- Lid for the terminal box on the back of a drill's motor, and the way in for its cable.
- Datum: middle of the box's rim, at the height of the motor housing's lower edge; x to the side, y up, in mm.
- Box: 44 wide, 98 high outside at its root; 1° of draft leaves 43.5 by 97.5 at the rim, from y 0.24 up. Its pocket is 39 wide.
- Screw bosses with pilot holes for 2.9 tapping screws at (±17.5, 64) and (±17.5, 93.5).
- In the finished machine a metal slide stands 5 behind the rim, up to y 58. The screws must still be within reach then.
- Cable: a push-in rubber sleeve that needs a 10 mm hole, at (10.25, 44), opposite a slot in the slide.
- 230 V inside; oil mist, vibration and chips outside.
- Yearly need: 2,000.

The slide hides the lower 58 mm of the lid from any screwdriver, so all four screws sit above it and the lower half must be located in another way. Two lips, 1.5 mm thick and 2 mm high, run from y 6 to 58 just inside the pocket with 0.3 mm of play. They stop the lower half from moving sideways. It cannot spring far outwards either: the lid is 2.5 mm thick, which leaves 2.5 mm to the slide.

The outline is 43.5 by 97.5 mm, level with the box's rim. An edge can stand proud only by the lid's play, at most 0.3 mm, which leaves little for chips to catch on. The sleeve's hole is a plain 10 mm.

The lid encloses mains terminals, so it is moulded in flame-retardant PA6 with 30 % glass. The glass also keeps the long unscrewed half stiff. Everything draws in one direction, so the mould needs no slides.

The model, in CadQuery:

```python
"""Wiring cover."""

import cadquery as cq

SIDES = (-1, 1)
DRAFT = 1
SLIDE_Z = 138
CABLE_AT = (10.25, 212)
BUSH_HOLE = 10
JOINT_Z = 287
RIB_TOP = 19
BOX_W = 44
BOX_H = 98
BOX_SCREWS = [(y * 17.5, z) for y in SIDES for z in (64, 93.5)]
COVER_T = 2.5

COVER_CABLE = (CABLE_AT[0], SLIDE_Z + CABLE_AT[1] - JOINT_Z - RIB_TOP)

outline = (
    cq.Sketch()
    .push([(0, BOX_H / 2)])
    .rect(BOX_W - 0.5, BOX_H - 0.5)
    .reset()
    .vertices()
    .fillet(2)
)
cover = cq.Workplane("XY").placeSketch(outline).extrude(COVER_T, taper=DRAFT)

# lips locate it in the box
lips = (
    cq.Workplane("YX")
    .pushPoints([(BOX_SCREWS[0][1] / 2, s * (BOX_W / 2 - 3.55)) for s in SIDES])
    .rect(BOX_SCREWS[0][1] - 12, 1.5)
    .extrude(2, taper=DRAFT)
)

result = (
    cover.union(lips)
    .pushPoints(BOX_SCREWS)
    .circle(3.2 / 2)
    .cutBlind(COVER_T)
    .pushPoints([COVER_CABLE])
    .circle(BUSH_HOLE / 2)
    .cutBlind(COVER_T)
)
```
